We need a cover that encloses a reagent pump's valve block, carries its spout arm and turns the block with it. Z 0 is the block's flange top; the spout faces −X.

The block is 30 across, with 8 mm keyways at ±Y above Z 28.7 and an air vent at −Y, Z 21.7. The collar's bore is 33.8 up to Z 2.2. A 35.6 mm sleeve sits at Z 42 and turns 45°; its two rebates (radius 15 to 16.8, 2.3 high) need stops at 150 to 162° and opposite.

Valve spigots of 10.2 (Z 29.7) and 6.2 (Z 19.7) enter from −X. Their clip, 13 wide, spans X −29.2 to −27.2, slides in from below and pulls outward with 16 N. Its tab, 10 wide, points outward at Z 9.2 to 11.2.

The arm's end wall lies at X −28.5 to −26.5, its opening 22 wide, 24.7 from Z 15 to 31; it hooks on downward. A ridge on each side of the opening leaves 20.2 at Z 10.6 to 11.

Reagent splashes; 8,000 a year.

With this many hooks and holes and 8,000 a year, the cover is an injection moulding. PP stands the splashes.

The body's bore narrows upward to 30.3 mm round the block, and a 33.4 mm foot reaches through the collar to the flange. Four ribs, one at each flank of the two keyways, make the block turn with the spout.

A hollow boss with 2 mm walls faces the spout. Its spigot holes are at least 0.3 mm wider than the spigots, so the block alone centres the valve. The boss's end wall stands just outside the clip, which therefore can't follow the valve outward.

Wings below Z 15 and above Z 31 lie in front of the arm's end wall and hold it. The gap between them lets the raised arm in before it is pushed down, and two ridges, 0.8 mm proud, snap it there.

Two pegs, 12° long and 2 mm high, stop the sleeve. A 1 mm pinhole opposite the vent lets air into the bottle.

The model, in CadQuery:

```python
"""Cover. Origin at the foot of the boss, 9 mm above the block's flange top."""

import math

import cadquery as cq

DRAFT, TAPER = 0.01, 0.5  # on moulded walls, as a slope and in degrees
FLANGE_Z = 173.3
COLLAR_TOP = 175.5
BOSS_Z, RETURN_Z, VENT_Z, OUTLET_Z, SLEEVE_Z = 182.3, 193, 195, 203, 215.3
BLOCK_D = 30
KEYWAY_W = 8
KEYWAY_Z = 202
PEG_R = 16.7
PEG_H = 2
PEG_ARC = 12
PEGS = (150, 330)
OUTLET_D = 10
RETURN_D = 6
COVER_R = 17.6
FLUTES = 24
CLIP_X = -29.2
SEAM_X = -26.5
BOSS_W, BOSS_R, NECK_W, WALL = 14.7, 7, 10, 2
WING_GAP, CATCH, CATCH_Z = (6, 22), 0.8, 2.5  # the arm hooks behind wings below and above this gap, and snaps under a ridge


def spin(*points, start=0, arc=360):
    """Revolves an outline of (r, z) about Z."""
    outline = cq.Workplane("XZ").polyline(points).close()
    return outline.revolve(arc, (0, 0, 0), (0, 1, 0)).rotate((0, 0, 0), (0, 0, 1), start)


def ring(r0, r1, z0, z1, **how):
    return spin((r0, z0), (r1, z0), (r1, z1), (r0, z1), **how)


def flutes(count, radius, low, high, start=0):
    """Round grooves about Z, whose floor runs from low to high, both (r, z)."""
    way = cq.Vector(high[0] - low[0], 0, high[1] - low[1])
    centre = cq.Vector(low[0], 0, low[1]) + cq.Vector(way.z, 0, -way.x).normalized() * radius
    groove = cq.Solid.makeCylinder(radius, way.Length, centre, way)
    return cq.Workplane("XY").polarArray(0, start, 360, count).eachpoint(lambda loc: groove.moved(loc))


def arch(x_top, z_top, x_low, z_low, half, upper):
    """A section across the spout; its sides lean in."""
    dx, dz = x_top - x_low, z_top - z_low
    high = math.hypot(dx, dz)
    narrow = half - 2 * DRAFT * high
    section = cq.Wire.makePolygon(
        [cq.Vector(-half, 0, 0), cq.Vector(half, 0, 0), cq.Vector(narrow, high, 0), cq.Vector(-narrow, high, 0)],
        close=True,
    )
    section = section.fillet2D(upper, [v for v in section.Vertices() if v.Center().y > high / 2])
    return section.moved(cq.Plane((x_low, 0, z_low), (0, 1, 0), (dz, 0, -dx)).location)


def vault(x0, x1, z0, z1, half, upper):
    """An arch from x0 to x1 with draft on its ends."""
    lean = DRAFT * (z1 - z0)
    return cq.Solid.makeLoft([arch(x0 + lean, z1, x0, z0, half, upper), arch(x1 - lean, z1, x1, z0, half, upper)], True)


def boss_room():
    """The inside of the cover's boss, open below"""
    high = SLEEVE_Z - BOSS_Z
    return (
        cq.Workplane(obj=vault(SEAM_X + WALL, -5, -1, high - WALL, BOSS_W - WALL, BOSS_R - WALL))
        .union(cq.Workplane(obj=vault(CLIP_X - 0.3, -20, -1, high - 6, NECK_W - WALL, 2.5)))
        .cut(spin((0, -2), (17.7, -2), (18.1, high), (0, high)))
    )


def ridges(x, length, *section):
    """A ridge along X on each side of the spout; its section is of (y, z)."""
    ridge = cq.Workplane("YZ", origin=(x, 0, 0)).polyline(section).close().extrude(length)
    return ridge.mirror("XZ", union=True)


high, step, foot, r = SLEEVE_Z - BOSS_Z, COLLAR_TOP + 0.3 - BOSS_Z, FLANGE_Z - BOSS_Z, COVER_R
bore = BLOCK_D / 2 + 0.15

cover = (
    spin((0, 0), (r, 0), (r - DRAFT * high, high), (0, high))  # narrower upward for draft
    .cut(flutes(FLUTES, 7, (r - 0.4 + DRAFT, -1), (r - 0.4 - DRAFT * (high + 1), high + 1), start=180 / FLUTES))
    .mirror("XY", union=True)
    .cut(ring(0, r + 5, -high - 1, step))
    .union(ring(0, 16.7, foot, step))
)
boss = cq.Solid.makeLoft(
    [arch(SEAM_X + 0.1 + DRAFT * high, high, SEAM_X + 0.1, 0, BOSS_W, BOSS_R), arch(-5, high, -5, 0, BOSS_W, BOSS_R)],
    True,
)
cover = cover.union(cq.Workplane(obj=boss))

# wings, neck and catch for the arm
wings = cq.Workplane(obj=vault(SEAM_X - 4.7, SEAM_X - WALL - 0.1, 0, high - 3, 12.3, 5.5)).cut(
    cq.Workplane("XY").box(6, 2 * BOSS_W, WING_GAP[1] - WING_GAP[0]).translate((SEAM_X - 4, 0, sum(WING_GAP) / 2))
)
cover = (
    cover.union(wings)
    .union(cq.Workplane(obj=vault(SEAM_X - 5, -22, 0, high - 4, NECK_W, 4.5)))
    .union(
        ridges(
            SEAM_X - 3,
            4,
            (NECK_W - 0.4, CATCH_Z - 0.7),
            (NECK_W + CATCH, CATCH_Z),
            (NECK_W + CATCH, CATCH_Z + 0.4),
            (NECK_W - 0.4, CATCH_Z + 2.5),
        )
    )
    .cut(cq.Workplane("XY").box(4, 10.6, 4.6).translate((SEAM_X - 4, 0, 0)))  # lets the clip's tab out
    .cut(spin((0, foot), (bore + DRAFT * (high - foot), foot), (bore, high), (0, high)))
    .cut(boss_room())
)

# keys that turn the block with the spout
keys = (
    cq.Workplane("XY")
    .rarray(KEYWAY_W - 1.6, BLOCK_D - 0.4, 2, 2)
    .rect(1.6, 3.2)
    .extrude(SLEEVE_Z - KEYWAY_Z, taper=TAPER)
    .mirror("XY")
    .translate((0, 0, high))
)
cover = cover.union(keys)

for angle in PEGS:  # they stop the sleeve's turn
    cover = cover.union(ring(bore + 0.1, PEG_R, high, high + PEG_H, start=angle, arc=PEG_ARC))

for z, d in ((OUTLET_Z, OUTLET_D), (RETURN_Z, RETURN_D)):
    spigot_hole = cq.Solid.makeCone(
        (d + 0.5) / 2, (d + 0.8) / 2, 20, cq.Vector(-13, 0, z - BOSS_Z), cq.Vector(-1, 0, 0)
    )
    cover = cover.cut(cq.Workplane(obj=spigot_hole))
pinhole = cq.Solid.makeCylinder(0.5, 4, cq.Vector(0, -14.5, VENT_Z - BOSS_Z), cq.Vector(0, -1, 0))
cover = cover.cut(cq.Workplane(obj=pinhole))

result = cover
```
